Where the power and brake leads enter a servo motor, their joints need a watertight cover (IP65, hosed down). It sits on a flat of the housing, 51 mm long and 41 wide. Measure x from 0.5 mm inside the flat's front end, y from its centre line, and height from the flat.
- Threads in the housing: M2.5, 4.5 mm deep, at x = 15 and 42, y = ±15.5.
- A 1.5 mm rubber gasket goes between, to be squeezed by 20%.
- To be covered: splices from x = 17 to 31, y = -9 to 6.5, up to 16 high; an earth screw at x = 30, y = -9; a cable window 13 mm over its grommet at x = 41, y = 0.
- Two cable glands, M12 x 1.5 and 15.4 mm over the body, point forward along the motor.
- Nothing may stand higher than 30 mm.
- 40,000 a year.

The glands set the front. Two bodies of 15.4 mm side by side, 16.4 mm apart, fit a face 38 mm wide and 19 mm high. The cover is just over 49 mm long once its front is milled, and its roof falls to 15 mm at the tail, where only the window lies below. On its stops it stands 20.2 mm above the flat.

It is die-cast in A380 with 2 mm walls, except at the front. There the wall is nearly 5 mm thick, so that each gland gets about three full threads. That face is milled flat for the glands' seals, then drilled and tapped; nothing else is machined.

The four screws run through bosses outside the gasket's inner edge. Their heads sit in side notches 15 mm above the rim, 16.2 mm above the flat, so M2.5 x 20 screws reach 3.8 mm into the housing. Stops 1.2 mm high round the screws limit the gasket's squeeze to 20%. The inside has 2° of draft and rounded nooks, so the core pulls straight out.

CAD program (CadQuery, mm):

```python
"""Terminal cover.

x and y are the brief's; z = 0 is the rim, 1.2 mm above the flat, and the stops reach down from it to the flat.
"""

import math
import cadquery as cq

CORE_DRAFT = 1.5
GASKET_GAP = 1.2
STOP_R = 2.9
BOX_L = 50
BOX_W = 38
BOX_H = 19
BOX_TAIL_H = 15
BOX_LEVEL = 10
BOX_BOSS_R = 5.3
BOX_WALL, BOX_FRONT_WALL, BOX_SEAT_H, BOX_NOTCH_R = 2, 5, 15, 3.4
BOX_SCREWS = [(x, y) for x in (15, 42) for y in (-15.5, 15.5)]
GLAND_H = 10
GLAND_Y = 8.2
GLAND_THREAD = 12


def side_cuts(radius, reach, z, depth, taper):
    """Rounds about the screws, open outward along y as far as reach, going down from z."""
    cuts = cq.Workplane(cq.Plane((0, 0, z), (1, 0, 0), (0, 0, -1)))
    for x, y in BOX_SCREWS:
        side = math.copysign(1, y)
        r = side * radius
        cuts = (
            cuts.moveTo(x - r, side * reach)
            .lineTo(x - r, y)
            .threePointArc((x, y - r), (x + r, y))
            .lineTo(x + r, side * reach)
            .close()
        )
    return cuts.extrude(depth, taper=taper)


def box_plan():
    return (
        cq.Sketch()
        .push([(BOX_L / 2, 0)])
        .rect(BOX_L, BOX_W)
        .reset()
        .vertices(">X")
        .fillet(4)
        .reset()
        .vertices("<X")
        .fillet(1.5)
        .reset()
    )


def box_mouth():
    """The inside of the terminal cover at its rim, between the screw bosses."""
    (first, side), half = BOX_SCREWS[1], BOX_W / 2 - BOX_WALL
    last, boss = BOX_SCREWS[-1][0], BOX_BOSS_R
    edge = [(BOX_FRONT_WALL, half), (first - boss, half), (first - boss, side - boss), (first + boss, side - boss), (first + boss, half),
            (last - boss, half), (last - boss, side - boss), (BOX_L - BOX_WALL, side - boss)]
    points = [(x, -y) for x, y in edge] + edge[::-1]
    return (
        cq.Sketch()
        .polygon(points + points[:1])
        .vertices("not(>X or >Y or <Y)")  # bosses
        .fillet(4.5)
        .reset()
    )


def box_roof(wall):
    """Level over the glands, then falling in an arc to the tail."""
    top, tail = BOX_H - wall, BOX_TAIL_H - wall
    return (
        cq.Workplane("XZ")
        .moveTo(-1, top)
        .lineTo(BOX_LEVEL, top)
        .tangentArcPoint((BOX_L + 1, tail), relative=False)
        .lineTo(BOX_L + 1, 0)
        .lineTo(-1, 0)
        .close()
        .extrude(BOX_W, both=True)
    )


def terminal_cover_casting():
    room = (
        cq.Workplane("XY")
        .placeSketch(box_mouth())
        .extrude(BOX_H, taper=2)
        .intersect(box_roof(BOX_WALL))
        .edges()
        .filter(lambda e: e.BoundingBox().zmin > 1)
        .fillet(0.8)
    )
    screw_holes = (
        cq.Workplane("XY", origin=(0, 0, -GASKET_GAP))
        .pushPoints(BOX_SCREWS)
        .circle(3.7 / 2)
        .extrude(GASKET_GAP + BOX_SEAT_H, taper=CORE_DRAFT)
    )
    return (
        cq.Workplane("XY")
        .placeSketch(box_plan())
        .extrude(BOX_H + 1, taper=1)
        .intersect(box_roof(0))
        .edges()
        .filter(lambda e: e.BoundingBox().zmin > 1)
        .fillet(0.8)
        .cut(room)
        .cut(side_cuts(BOX_NOTCH_R, BOX_W / 2 + 5, BOX_H, BOX_H - BOX_SEAT_H, 3))
        .union(side_cuts(STOP_R, BOX_W / 2, 0, GASKET_GAP, 4))
        .cut(screw_holes)
    )


gland_face = cq.Workplane("YZ", origin=(0.6, 0, GLAND_H))

# M12 x 1.5 to EN 60423
glands = (
    gland_face.pushPoints([(side * GLAND_Y, 0) for side in (-1, 1)])
    .circle(GLAND_THREAD / 2)
    .extrude(BOX_FRONT_WALL + 2)
)

result = (
    terminal_cover_casting()
    .cut(gland_face.rect(2 * BOX_W, 2 * BOX_W).extrude(-1))
    .cut(glands)
)
```
